Between the rear waist plate of a powered exoskeleton and the belt round its pilot stands one lug, needed once a year and used indoors; a webbing loop, 25 mm wide and 1.5 mm thick, ties the backpack to it above the belt and only steadies the pack, whose weight hangs on the pilot's shoulders. From the plate's middle and lower edge, the plate is 101.6 mm high with M5 threads for the lug at (0, 35) and (0, 75), the belt covers heights 8 to 118 mm, and three 10 mm sleeves pass through the lug at (±17, 23) and (0, 52) to clamp the belt to the plate. Bolt heads 128 mm to either side stand 13.9 mm proud of the plate, and the belt must pass in front of them.

The bolt heads set the thickness: 14 mm brings the belt just in front of them. The loop only steadies the pack, so sintered PA12 is strong enough, and a single piece needs no tooling.

The lug is 64 mm wide and reaches from 8 to 140 mm. Its 42 × 8 mm slot starts 4 mm above the belt, so the loop threads through freely, and 10 mm of material remains over it. Two M5 screws hold the lug; their heads are sunk 6 mm, so the belt lies flat. The 10.2 mm holes let the sleeves stand on the metal plate, which keeps the belt screws' preload out of the nylon.

Two pockets, 11 mm deep, save powder and mass. They open toward the plate and end 4 mm below its top edge, so the plate covers them, and a 3 mm skin is left behind the belt.

CAD program (OpenSCAD, mm):

```openscad
// Back lug. Backs the belt, and its slot takes the pack's tie.

$fn = 96;
eps = 0.01;

INCH = 25.4;
CLEAR = 5.5;
COUNTERBORE = 9.5;

function pair(x, ys) = [for (y = ys, s = [-1, 1]) [s * x, y]];

WAIST_H = 4 * INCH;
LUG_W = 64;
LUG_T = 14;
LUG_Z = [8, 140];
LUG_SLOT_Z = 126;
LUG_SCREWS = [[0, 35], [0, 75]];
LUG_SINK = 6;
LUG_POCKET = [19, 65, 11];  // pocket: width, height, depth
SHELL_BACK_SCREWS = concat(pair(17, [23]), [[0, 52]]);
SLEEVE_HOLE = 10.2;

module drilled(d, depth, points) {
    for (p = points)
        translate([p[0], p[1], -eps])
            cylinder(d = d, h = depth + 2 * eps);
}

// Screw holes with their heads sunk into the face at z = 0.
module counterbored(seat, depth, points) {
    drilled(CLEAR, depth, points);
    for (p = points)
        translate([p[0], p[1], -eps])
            cylinder(d = COUNTERBORE, h = seat + eps);
}

module rect(w, h, r) {
    offset(r = r)
        square([w - 2 * r, h - 2 * r], center = true);
}

module outline(bottom_r = 5, top_r = 10) {
    hull()
        for (s = [-1, 1]) {
            translate([s * (LUG_W / 2 - bottom_r), LUG_Z[0] + bottom_r])
                circle(r = bottom_r);
            translate([s * (LUG_W / 2 - top_r), LUG_Z[1] - top_r])
                circle(r = top_r);
        }
}

module lug() {
    difference() {
        linear_extrude(height = LUG_T)
            outline();

        translate([0, LUG_SLOT_Z, -eps])
            linear_extrude(height = LUG_T + 2 * eps)
                rect(42, 8, 3.9);

        counterbored(LUG_SINK, LUG_T, LUG_SCREWS);
        drilled(SLEEVE_HOLE, LUG_T, SHELL_BACK_SCREWS);

        for (p = pair(LUG_W / 2 - 4 - LUG_POCKET[0] / 2, [WAIST_H - 4 - LUG_POCKET[1] / 2]))
            translate([p[0], p[1], LUG_T - LUG_POCKET[2]])
                linear_extrude(height = LUG_POCKET[2] + eps)
                    rect(LUG_POCKET[0], LUG_POCKET[1], 3);
    }
}

lug();
```
